- Backs the thin skins of a drone's left tail panel along the leading edge and holds its spar.
- Datum: leading edge and section's middle plane; x aft, y along the panel from the boom's axis.
- Skins: 1 mm plastic, 130 mm chord, symmetrical. Glue faces 5.8 mm from the middle plane at x 15, and 7.2 mm at x 32; the glue takes 0.18 mm of that. Away from the servo they may run unsupported over 42 mm at most.
- Spar: 6 mm carbon rod at x 15, along the whole panel, laid in from the inner side.
- Rear spar: front face at x 73.5.
- Root fitting ends at y 10.1; tip fitting starts at y 568.3.
- Servo frame: x 19 to 71, y 156 to 227.5.
- Air at 30 m/s; light bending.
- 120 a year.

Filling the whole panel with foam would add weight where a tail can least afford it. The skins can bridge 42 mm, and the rear spar starts at x 73.5, so the core may end at x 32. I rout it from rigid foam, whose shape follows the inside of both skins and so backs their seam at the leading edge.

It runs from y 11.2 to 568.1, just short of both fittings, and is about 14 mm thick at its rear face.

A groove 6.35 mm wide, open to the inner side, takes the spar with a little room for glue. Its round floor sets the rod on the middle plane, so spar and core can be bonded first and then laid into the skin as one.

At the servo the core is cut back to x 16 between y 155 and 228.5, which clears the frame by 1 mm at each end. There the spar lies open at its rear, but the nose stays whole.

The model, in build123d:

```python
"""Left tail core."""

import math
from collections import namedtuple
from build123d import *

UP, DOWN = 1, -1
SKIN = 1
BOND = 0.18  # glue line
SEAM, ROOM = BOND / 2, SKIN + BOND
CORE_R = 3.25
TAB_PLAY = 0.1
TAIL = {side: ((0, 0), (0, 0.036), (0.11, 0.062), (0.36, 0.064), (0.55, 0.045)) for side in (UP, DOWN)} | {"edge": SKIN}
CORE_GROOVE = 6.35
CORE_PLAY = 1
TAIL_CORE_X = 32
CORE_SLOT = 19.05
BOOM_Y = 442
TAIL_CHORD = 130
TAIL_ANGLE = 43.5
TAIL_ROOT_S = 10.2
TAIL_SPAR_X = 15
APEX_FLAT = 7
APEX_BEND = 12
APEX_STUB = 20
TAIL_TIP_S = (BOOM_Y - APEX_FLAT - APEX_BEND * math.sin(math.radians(TAIL_ANGLE))) / math.cos(math.radians(TAIL_ANGLE))
Control = namedtuple("Control", "foil chord start end droop travel horn rod")
RUDDER = Control(TAIL, 48, 43, 478, 14, 25, 210, 45)
END_RIB_SHORT = 16
BAY_X = (-18, 34)
BAY_Z = (-46, 9.5)
BAY_FLANGE = 8


def middle(pair):
    return (pair[0] + pair[1]) / 2


def eased(span, play=TAB_PLAY):
    return span[0] - play, span[1] + play


def tail_station(s=0):
    return s, 0, TAIL_CHORD, 1


def poles(foil, at, side):
    y, le, chord, thick = at
    return [Vector(le + u * chord, y, side * (h * chord * thick + foil["edge"] * (k > 0))) for k, (u, h) in enumerate(foil[side])]


def bezier(points, t):
    while len(points) > 2:
        points = [a + (b - a) * t for a, b in zip(points, points[1:])]
    return points[0] + (points[1] - points[0]) * t, (points[1] - points[0]).normalized()


def run_height(foil, side, ahead, inset=0.0):
    """z of the straight run, so far ahead of the trailing edge."""
    u, h = foil[side][-1]
    slope = h / (1 - u)
    return side * (foil["edge"] + slope * ahead - inset * math.hypot(1, slope))


def surface(foil, at, side, inset=0.0, short=0.0):
    """Nose curve and straight run of one side, inset from the outer face, ending short of the trailing edge."""
    points = poles(foil, at, side)
    nose = Edge.make_bezier(*points)
    if inset:
        steps = [k / 12 for k in range(13)]
        spots = [bezier(points, t) for t in steps]
        nose = Edge.make_spline([p + Vector(d.Z, 0, -d.X) * side * inset for p, d in spots], [spots[0][1], spots[-1][1]], parameters=steps)
    return nose, Edge.make_line(nose @ 1, (at[1] + at[2] - short, at[0], run_height(foil, side, short * at[3], inset)))


def section(foil, at, inset=0.0, short=0.0):
    (upper, upper_run), (lower, lower_run) = (surface(foil, at, side, inset, short) for side in (UP, DOWN))
    nose = [upper, lower]
    if inset:
        steps = [(k / 14) ** 2 for k in range(15)]
        nose = [Edge.make_spline([upper @ t for t in steps[:0:-1]] + [lower @ t for t in steps], [-(upper % 1), lower % 1])]
    return Wire([*nose, upper_run, Edge.make_line(upper_run @ 1, lower_run @ 1), lower_run])


def rectangle(x, y, radius=0):
    """A face between two values of x and two of y."""
    with BuildSketch() as face:
        with Locations((middle(x), middle(y))):
            if radius:
                RectangleRounded(x[1] - x[0], y[1] - y[0], radius)
            else:
                Rectangle(x[1] - x[0], y[1] - y[0])
    return face.sketch


TAIL_EDGE = Location((TAIL_CHORD, 0, 0))
TAIL_SKIN = (TAIL_ROOT_S, TAIL_TIP_S - SEAM)
TAIL_REAR_SPAR = (TAIL_ROOT_S + 1, TAIL_TIP_S - APEX_STUB - 0.2)
Core = namedtuple("Core", "foil stations plan grooves slots", defaults=[(), ()])
AHEAD = -5  # of any leading edge


def servo_window(c, edge):
    x = -c.chord - c.rod
    return rectangle(eased([x + v for v in BAY_X], CORE_PLAY), eased([c.horn + v for v in BAY_Z], BAY_FLANGE + CORE_PLAY), CORE_R).moved(edge)


def tail_core():
    """Of the left panel."""
    window = servo_window(RUDDER, TAIL_EDGE).bounding_box()
    with BuildSketch() as plan:
        add(rectangle((AHEAD, TAIL_CORE_X), TAIL_REAR_SPAR))
        add(rectangle((TAIL_SPAR_X + 1, TAIL_CHORD), (window.min.Y, window.max.Y), CORE_R), mode=Mode.SUBTRACT)
    return Core(TAIL, [tail_station(s) for s in TAIL_SKIN], plan.sketch, [(TAIL_SPAR_X, 0, *TAIL_SKIN)])


c = tail_core()

with BuildPart() as foam:
    add(Solid.make_loft([section(c.foil, at, ROOM, END_RIB_SHORT) for at in c.stations], ruled=True))
    extrude(c.plan, 30, both=True, mode=Mode.INTERSECT)
    for x, z, start, end in c.grooves:
        with BuildSketch(Plane.XZ.offset(-start)):
            with Locations((x, z - 15)):
                SlotCenterToCenter(30, CORE_GROOVE, rotation=90)
        extrude(amount=start - end, mode=Mode.SUBTRACT)
    for x, start, end in c.slots:
        with BuildSketch():
            with Locations((x, middle((start, end)))):
                SlotCenterToCenter(end - start, CORE_SLOT, rotation=90)
        extrude(amount=30, both=True, mode=Mode.SUBTRACT)

result = foam.part
```
